Gearbox housing for a toy robot's foot, the same in both feet: 120,000 a year. Origin: the drive axle where it crosses the cover's joint face. x forward, z up, y into the case. The floor is at z = −14.

- Module 0.5 gears, stacked 5.4 mm deep: 38 teeth on the axle, with a 4.6 mm hub that runs on to y = 8.4; 40 at (x, z) = (11.8, 2.1), 32 at (24.1, 4.3). The last two run on fixed 2 mm pins 8 mm long, half of each pin on either side of y = 2.9.
- Motor: 130 size, 20 mm round with flats 15 mm apart, at (32.9, −0.6), with a 6 mm nose.
- Axle: 2 mm steel. The far wheel's inner face is at y = 29.
- Cover: 2.1 mm plate, 2.3 mm screws at (40.5, −5), (21.7, −7) and (8.7, 15).
- Sole: posts for 2.3 mm screws at x = 15.5 and 49, y = 13.2, tops at z = −1. Two ribs stand 0.3 mm behind the motor's can.

A stalled motor gives 0.12 N·m at the axle.

Stall torque puts 0.12 / 0.0095 = 12.6 N on the output teeth, so the shafts must keep their distances. One moulding therefore holds both gear pins, the motor and the far axle bearing. Acetal runs dry on steel, so it needs no bushes.

The gears lie in a tray 5.8 mm deep with 1.4 mm walls. Its bulkhead is 2.1 mm thick, with blind seats that shut the pins in. The underside is 2 mm off the floor.

Behind the bulkhead a collar 10 mm deep holds the motor by its flats, which stops it from turning; the sole's ribs keep it from sliding out. A 7 mm sleeve carries the axle out to 0.15 mm from the far wheel. It bears only in its last 2.5 mm; with the cover as the other bearing, the span is nearly 29 mm.

Two lugs rest on the sole's posts. A groove in the bulkhead gives the 32-tooth gear's gate mark room to run.

The part in CadQuery (millimetres):

```python
"""Gear case, drawn where it stands in the left foot, x from the ankle: the brief's origin lies at (-29, 18.8, 13) here."""

import math
import cadquery as cq

BOSS_DRAFT, BORE_DRAFT = 0.7, 0.6
ROOT = 0.5
PILOT = 1.84
CLEARANCE = 2.5
POST = 4.6
PIN = 2
FOOT_Y = 32
SOLE_Z = 1.5
MODULE = 0.5
PINION, FIRST_GEAR, SECOND_GEAR, OUTPUT_GEAR = 8, (32, 10), (40, 10), 38
TRAIN_ANGLES = (10, 10, -29)  # from each shaft to the next, starting at the axle
AXLE_X = -29
TYRE_D = 28
WHEEL_WIDTH = 3.6
TRACK = 35.2
TREAD = 2.5  # tyres and rollers stand this proud of the sole, which so clears the floor by 1.4 when a full stride leans the toy
TREAD_Z = SOLE_Z - TREAD
CASE = [(-41, 5, 5), (-36, 1, 4), (-11, 1), (-9, 3.4), (16, 3.4, 2), (16, 22, 3), (0, 28.3, 8), (-25, 31.5, 6), (-41, 21, 8)]
GEAR_PIN = 8
CASE_Y = 18.8
BULKHEAD_Y = 24.6
MOTOR_Y = 26.7
CASE_WALL = 1.4
GEAR_SPLIT = 21.7
GEAR_GATE, GATE_TRACK = 4.5, (2.2, 0.5)  # the gate marks of the idle gears lie at this radius, and run in a groove of case and cover
CASE_SCREWS = [(11.5, 8), (-7.3, 6), (-20.3, 28)]
CASE_LUGS, CASE_LUG_Z, CASE_LUG = (-13.5, 20), 12, 1.9
MOTOR_SIZE = (20, 15, 25)  # 130 motor


def corners(points):
    return [(cq.Vector(p[0], p[1]), p[2] if len(p) > 2 else 0) for p in points]


def oblong(u0, u1, v0, v1, radius=0):
    return [(u0, v0, radius), (u1, v0, radius), (u1, v1, radius), (u0, v1, radius)]


def centred(at, width, height, radius=0):
    return oblong(at[0] - width / 2, at[0] + width / 2, at[1] - height / 2, at[1] + height / 2, radius)


def polar(radius, angle, centre=(0, 0)):
    return centre[0] + radius * math.cos(math.radians(angle)), centre[1] + radius * math.sin(math.radians(angle))


def slope(angle):
    return math.tan(math.radians(angle))


def inset(points, by):
    """The counterclockwise outline moved inward by one distance."""
    c, n = corners(points), len(points)
    out = []
    for k, (p, radius) in enumerate(c):
        a, b = (p - c[k - 1][0]).normalized(), (c[(k + 1) % n][0] - p).normalized()
        turn = a.cross(b).z
        move = (b - a) * (by / turn)
        out.append((p.x + move.x, p.y + move.y, radius and max(radius - math.copysign(1, turn) * by, 0.4)))
    return out


def outline(points, y):
    """Lines and corner arcs; an arc that would overrun its edge is made smaller."""
    c, n = corners(points), len(points)
    sides = [c[(k + 1) % n][0] - c[k][0] for k in range(n)]
    halves = [sides[k - 1].getAngle(sides[k]) / 2 for k in range(n)]
    runs = [c[k][1] * math.tan(halves[k]) for k in range(n)]
    room = [min(1, 0.96 * sides[k].Length / (runs[k] + runs[(k + 1) % n] + 1e-9)) for k in range(n)]
    arcs = []
    for k, (p, _) in enumerate(c):
        run, a, b = runs[k] * min(room[k - 1], room[k]), sides[k - 1].normalized(), sides[k].normalized()
        bulge = (b - a).normalized() * (run * math.tan(halves[k] / 2)) if run > 1e-6 else cq.Vector(0, 0, 0)
        arcs.append([cq.Vector(q.x, y, q.y) for q in (p - a * run, p + bulge, p + b * run)])
    edges = []
    for arc, following in zip(arcs, arcs[1:] + arcs[:1]):
        if (arc[0] - arc[2]).Length > 1e-6:
            edges.append(cq.Edge.makeThreePointArc(*arc))
        edges.append(cq.Edge.makeLine(arc[2], following[0]))
    return cq.Wire.assembleEdges(edges)


def prism(points, y0, y1, draft):
    """A loft with straight sides from y0 to y1 that narrows by its draft."""
    tip = inset(points, abs(y1 - y0) * slope(draft))
    return cq.Workplane(obj=cq.Solid.makeLoft([outline(points, y0), outline(tip, y1)], True))


def rod(at, d, y0, y1, draft=0):
    """A round feature of diameter d at y0 that widens toward y1 by its draft."""
    plane = cq.Plane(origin=(at[0], y0, at[1]), xDir=(0.6, 0, 0.8), normal=(0, y1 - y0, 0))
    height = abs(y1 - y0)
    if draft:
        solid = cq.Solid.makeCone(d / 2, d / 2 + height * slope(draft), height)
    else:
        solid = cq.Solid.makeCylinder(d / 2, height)
    return cq.Workplane(obj=solid.moved(cq.Location(plane)))


def turned(profile, at):
    """A revolve of (radius, y) corners about the y direction."""
    plane = cq.Plane(origin=(at[0], 0, at[1]), xDir=(0.6, 0, 0.8), normal=(-0.8, 0, 0.6))
    return cq.Workplane(plane).polyline(profile).close().revolve(360, (0, 0, 0), (0, 1, 0))


def pilot(at, depth, tip, d=PILOT):
    """A pilot hole with a lead-in."""
    steps = [(0, -0.2), (d / 2 + 0.3, -0.2), (d / 2 + 0.3, 0), (d / 2, 0.3), (d / 2 - depth * slope(BORE_DRAFT), depth), (0, depth)]
    return turned([(r, tip + w) for r, w in steps], at)


def inside_corners(body, y0, y1, longer=0.01):
    """The hollow edges at which two faces meet at 50 degrees or more, and whose middle lies between y0 and y1, in order of y."""
    solid, sides = body.solids().val(), {}
    for face in solid.Faces():
        for edge in face.Edges():
            middle = edge.positionAt(0.5)
            if edge.Length() > longer and y0 <= middle.y <= y1:
                sides.setdefault(edge.hashCode(), []).append((edge, middle, face.normalAt(middle)))
    found = []
    for two in sides.values():
        if len(two) == 2:
            (edge, middle, a), (_, _, b) = two
            # behind one face and in front of the other there is material only at a hollow edge
            if a.getAngle(b) > math.radians(50) and solid.isInside(middle + (a - b) * 0.02):
                found.append(edge)
    return sorted(found, key=lambda e: e.positionAt(0.5).y)


def clear_of(edge, places, d):
    """Whether the middle of the edge lies outside a diameter d round each of these places."""
    p = edge.positionAt(0.5)
    return all(math.hypot(p.x - at[0], p.z - at[1]) > d / 2 for at in places)


AXLE = (AXLE_X, TREAD_Z + TYRE_D / 2)
SECOND_SHAFT = polar(MODULE * (OUTPUT_GEAR + SECOND_GEAR[1]) / 2, TRAIN_ANGLES[0], AXLE)
FIRST_SHAFT = polar(MODULE * (SECOND_GEAR[0] + FIRST_GEAR[1]) / 2, TRAIN_ANGLES[1], SECOND_SHAFT)
MOTOR_AT = polar(MODULE * (FIRST_GEAR[0] + PINION) / 2, TRAIN_ANGLES[2], FIRST_SHAFT)


def can(grow, y0, y1, at, draft):
    """The section of a 130 motor: a round can with two flats."""
    flats = prism(centred(at, 30, MOTOR_SIZE[1] + 2 * grow), y0, y1, -draft)
    return rod(at, MOTOR_SIZE[0] + 2 * grow, y0, y1, draft).intersect(flats)


def case_skin(t=0):
    return prism(inset(CASE, t), CASE_Y - (t > 0), MOTOR_Y - t * (MOTOR_Y - BULKHEAD_Y) / CASE_WALL, BOSS_DRAFT)


def gear_pin_seat(at):
    """Blind in case and cover, so that the pins are shut in."""
    return rod(at, PIN + 0.06, GEAR_SPLIT - GEAR_PIN / 2 - 0.05, GEAR_SPLIT + GEAR_PIN / 2 + 0.05)


def gate_track(shaft, face):
    width, depth = GATE_TRACK
    return turned([(GEAR_GATE + side * (width / 2 + flare), face + depth - flare) for side, flare in ((-1, 0), (1, 0), (1, 1), (-1, 1))], shaft)


outer_wheel = FOOT_Y + TRACK / 2 - WHEEL_WIDTH / 2 - 0.15

# case with motor socket, axle boss and lugs
part = (
    case_skin()
    .union(prism(centred(MOTOR_AT, MOTOR_SIZE[0] + 2.6, MOTOR_SIZE[1] + 2.6, 5), MOTOR_Y - 0.5, MOTOR_Y + 10, BOSS_DRAFT))
    .union(rod(AXLE, 7, outer_wheel, MOTOR_Y - 0.5, BOSS_DRAFT))
)
for x0, x1, y0 in ((CASE_LUGS[0] - 3.6, MOTOR_AT[0] - 10.5, MOTOR_Y - 0.5), (14.5, CASE_LUGS[1] + 3.6, CASE_Y)):
    part = part.union(prism(oblong(x0, x1, CASE_LUG_Z, CASE_LUG_Z + CASE_LUG), y0, FOOT_Y + 3.5, 0.6))

# hollow with screw posts
part = part.cut(case_skin(CASE_WALL))
posts = cq.Workplane()
for at in CASE_SCREWS:
    posts = posts.add(rod(at, POST, CASE_Y, MOTOR_Y, BOSS_DRAFT).intersect(case_skin(0.6)).solids().vals())
part = part.union(posts)
roots = [e for e in inside_corners(part, BULKHEAD_Y - 0.1, MOTOR_Y + 0.1) if clear_of(e, CASE_SCREWS, POST + 1)]
part = part.newObject(roots).fillet(CASE_WALL / 2)

# pilot holes and motor pocket
for at in CASE_SCREWS:
    part = part.cut(pilot(at, 6.5, CASE_Y))
part = part.cut(can(0.05, MOTOR_Y, 40, MOTOR_AT, BORE_DRAFT)).cut(rod(MOTOR_AT, 6.2, 20, 30))
roots = inside_corners(part, MOTOR_Y - 0.1, MOTOR_Y + 0.1, longer=MOTOR_SIZE[0] / 2)
part = part.newObject(roots).fillet(ROOT)

# gear pins and axle
for at in (FIRST_SHAFT, SECOND_SHAFT):
    part = part.cut(gear_pin_seat(at))
part = (
    part.cut(gate_track(FIRST_SHAFT, BULKHEAD_Y))
    .cut(rod(AXLE, 4.6, outer_wheel - 2.5, 20, BOSS_DRAFT))
    .cut(rod(AXLE, PIN + 0.2, 20, 60))
)

# open screw slots in the lugs
for x in CASE_LUGS:
    slot = (
        cq.Workplane("XY", origin=(x, FOOT_Y, 10))
        .circle(CLEARANCE / 2)
        .extrude(5)
        .union(cq.Workplane("XY", origin=(x, FOOT_Y + 3, 10)).rect(CLEARANCE, 6).extrude(5))
    )
    part = part.cut(slot)

result = part
```
